Two copper spring leaves on the cradle floor of a ship's circuit breaker grip an earthing blade, and each leaf's foot needs a piece on top that holds it flat on the floor, so that it neither rocks nor loses contact when the pair carries 30 kA for a second. Measured outward from the blade's middle plane, the foot is 1.9 mm thick and 50 mm wide, its upper face is flat from 9.6 mm, where the bend to the upright ends, to 24.5 mm, and two M6 studs stand 17 mm out and 28 mm apart, reaching 11 mm above it. The blade pushes the leaf outward with 100 N at 49 mm above the floor, under steady engine vibration; 2,000 pieces a year are needed.

The blade's push tries to tip the leaf over the outer edge of its foot with 100 N × 49 mm = 4.9 N m, which lifts the side next to the bend. Nuts alone would hold the thin copper only around the two studs. A flat plate across the whole 50 mm spreads their grip and bridges the gap between them.

It is laser-cut from 2.28 mm S235, tumbled and zinc-plated. Its inner edge lies at 10.3 mm, near the bend but clear of its radius. That edge holds the foot down with 4,900 / 14.2 = 345 N. On the line of the studs, where two 6.6 mm holes leave 36.8 mm of width, this bends the plate with 345 × 6.7 / 32 mm³ = 72 MPa, so the thin sheet is strong enough. The outer edge is flush with the foot. Above a 5.2 mm nut, the stud still has 3.6 mm to spare.

CAD program (CadQuery, mm):

```python
"""Leaf clamp."""

import cadquery as cq

FLAG_T = 2.28
CLEAR = {3: 3.4, 4: 4.5, 5: 5.5, 6: 6.6, 8: 9, 10: 11}
SIDES = (-1, 1)
JAW_W = 50
JAW_TOE = 24.5
JAW_STUDS = [(17, s * 14) for s in SIDES]

result = (
    cq.Workplane("XY")
    .center((10.3 + JAW_TOE) / 2, 0)
    .rect(JAW_TOE - 10.3, JAW_W)
    .extrude(FLAG_T)
    .edges("|Z")
    .fillet(2)
    .cut(cq.Workplane("XY").pushPoints(JAW_STUDS).circle(CLEAR[6] / 2).extrude(FLAG_T))
)
```
